In a thermal cycler, 4,200 N must press six block segments onto their Peltier elements, and this part spreads that force from six screws. From the block's centre and the top of a plastic spacer frame on which the part lies: the segments fill 106.4 × 72 mm and pass up through it without touching, since contact would drain heat; the frame takes the force along two lines at y = ±38.75 mm, 107 mm long; M4 screws come from below at x = 0 and ±34, y = ±45.5 mm, pull 700 N each and end 3.7 mm up. A rubber seal's flange, 115.6 × 81.2 mm, needs a flat seat at 4 mm, and a cover leaves room of 156 × 112 mm up to 4.2 mm; the block cycles from 4 to 99 °C, damp may reach the part, and 3,000 a year are needed.

The screws stand 6.75 mm outside the lines where the force goes in, so the part is bent and twisted all the time. That asks for steel. I cut it by laser from 4 mm S355, drill and tap it, and plate it with zinc against damp.

It is a frame of 149 × 108 mm with a window of 108 × 73.6 mm, which stays 0.8 mm clear of the segments all round. Each long side takes 2,100 × 6.75 = 14,200 N·mm of twist and hands half to each short side. At 17.2 mm wide it sees 7,100 / (0.29 × 17.2 × 4²) = 89 MPa of shear; S355 yields at about 205.

The thickness also gives the thread. The screws thread straight into the plate, with 3.7 mm of engagement, and end 0.3 mm below its top, clear of the cover. The seal's flange overlaps the window's edge by 3.8 mm and lies flat on the steel.

CAD program (build123d, mm):

```python
"""Clamp plate."""

from math import radians, tan
from build123d import *

Z = Vector(0, 0, 1)
CUT = Mode.SUBTRACT
STAND = (Align.CENTER, Align.CENTER, Align.MIN)
FIN_PITCH = 6.8
SEGMENT = (16.4, 72, 13)
PITCH = 9
ZONES = [2 * PITCH * (k - 2.5) for k in range(6)]
CLAMP_PLATE = (149, 108, 4)
CLAMP_Y = 45.5
CLAMP_SCREWS = [(5 * FIN_PITCH * k, s * CLAMP_Y, 0) for s in (1, -1) for k in (-1, 0, 1)]  # 6 x 700 N, or 0.55 MPa on the elements


def on(points, way=Z):
    return Locations(*[Plane(p, z_dir=way).location for p in points])


def peg(points, way, d, length, draft=0, mode=Mode.ADD):
    with on(points, way):
        if draft:
            Cone(d / 2, d / 2 - length * tan(radians(draft)), length, align=STAND, mode=mode)
        else:
            Cylinder(d / 2, length, align=STAND, mode=mode)


def bore(points, way, d, depth, draft=0):
    peg(points, way, d, depth, draft, CUT)


def pad(plane, spots, w, h, r, depth, draft=0, mode=Mode.ADD):
    """Rounded rectangles, extruded from a plane."""
    with BuildSketch(plane) as sketch, Locations(*spots):
        RectangleRounded(w, h, r) if r else Rectangle(w, h)
    extrude(sketch.sketch, depth, taper=draft, mode=mode)


def flat(w, h, r, t, window=None, holes=()):
    """A flat piece on z = 0; holes are (points, diameter)."""
    with BuildPart() as part:
        pad(Plane.XY, [(0, 0)], w, h, r, t)
        if window:
            pad(Plane.XY, [(0, 0)], *window, t, mode=CUT)
        for points, d in holes:
            bore(points, Z, d, t)
    return part.part


BLOCK_W = 2 * ZONES[-1] + SEGMENT[0]
CLAMP_WINDOW = (BLOCK_W + 1.6, SEGMENT[1] + 1.6, 1)

result = flat(*CLAMP_PLATE[:2], 5, CLAMP_PLATE[2], CLAMP_WINDOW, [(CLAMP_SCREWS, 4)])
```
